A spring balancer on a robot arm has a 45 mm chromed rod (44.95 mm finished) that slides out of its can by up to 260 mm. Your part guides the rod and keeps can and rod in line.

It is held in the can's lid, which has a 68 mm bore, 45 mm long from its outer face (datum) to its inner face. The springs push outward, toward the lid. Around the guide the inner spring leaves a 125 mm bore. At full stretch the spring plate comes down to 270 mm from the datum.

When the arm lies level, the can's weight bends the joint with about 160 N m. Use bought PTFE-lined wrapped bushes, 45 × 50 × 40 mm, and a wiper, 45 × 55 × 7 mm, against dust. 120 a year.

The bending moment decides the length: the farther apart the bushes, the less each one carries. At 220 mm overall the guide ends 50 mm short of the spring plate, and the bushes' middles are 173 mm apart. Each then takes 160/0.173 = 0.92 kN, or 0.5 MPa on 45 × 40 mm, which is light for a lined bush.

I turn it from S355 hollow bar. The shank is 68.08 mm for a press fit in the lid. Above 45 mm it grows to 74 mm, and this shoulder rests on the lid's inner face, so it cannot be pushed out.

The wiper sits at the outer end in a 55 mm seat, 7 mm deep, with the first bush right behind it. Both bush seats are 50 H7 (50.000 to 50.025 mm), as wrapped bushes need, and ground in line, because a tilt between them would pinch the rod. Between them the bore is 47 mm, clear of the rod by 1 mm all round.

I have the seats ground only after the guide is pressed into the lid, because that press fit squeezes the outer seat by about 0.05 mm. Ground to 50.00 mm beforehand, it would shrink to 49.95 mm: the bush there would close to about 44.95 mm and leave the 44.95 mm rod no play. With a rolling bearing's seat of 49.98 mm it would close to about 44.93 mm and jam the rod. Ground afterwards to 50 H7, both seats let their bushes close to about 45.00 mm at the tightest, which gives the rod 0.05 mm of play.

CAD program (CadQuery, mm):

```python
"""Rod guide."""

import math
import cadquery as cq

EDGE = 0.6
HEAVY = 0.08
CAP_HUB = 45
GUIDE_SEAT = 68
GUIDE_D = 74
ROD_D = 45
GUIDE_L, ROD_BUSH, WIPER = 220, (50, 40), (55, 7)  # two lined bushes, their middles 173 apart, keep can and rod in line

low_bush_end = WIPER[1] + ROD_BUSH[1]
high_bush_start = GUIDE_L - ROD_BUSH[1]

# outside: the seat in the lid and the barrel above it
seat = (
    cq.Workplane("XY")
    .circle((GUIDE_SEAT + HEAVY) / 2)
    .extrude(CAP_HUB)
    .faces("<Z")
    .edges()
    .chamfer(EDGE)
)
barrel = (
    cq.Workplane("XY", origin=(0, 0, CAP_HUB))
    .circle(GUIDE_D / 2)
    .extrude(GUIDE_L - CAP_HUB)
    .edges("%CIRCLE")
    .chamfer(EDGE)
)

# bores: rod clearance, wiper and two bushes
# bush seats H7, ground once the guide is pressed into the lid
clearance = cq.Workplane("XY").circle((ROD_D + 2) / 2).extrude(GUIDE_L)
wiper = cq.Workplane("XY").circle(WIPER[0] / 2).extrude(WIPER[1])
low_bush = cq.Workplane("XY").circle(ROD_BUSH[0] / 2).extrude(low_bush_end)
high_bush = (
    cq.Workplane("XY", origin=(0, 0, high_bush_start))
    .circle(ROD_BUSH[0] / 2)
    .extrude(ROD_BUSH[1])
)
body = seat.union(barrel).cut(clearance).cut(wiper).cut(low_bush).cut(high_bush)

# (diameter, z) of the bore edges to break
mouths = [
    (WIPER[0], 0),
    (ROD_BUSH[0], WIPER[1]),
    (ROD_D + 2, low_bush_end),
    (ROD_D + 2, high_bush_start),
    (ROD_BUSH[0], GUIDE_L),
]

result = (
    body.edges("%CIRCLE")
    .filter(lambda e: any(math.dist((2 * e.radius(), e.Center().z), m) < 0.01 for m in mouths))
    .chamfer(EDGE)
)
```
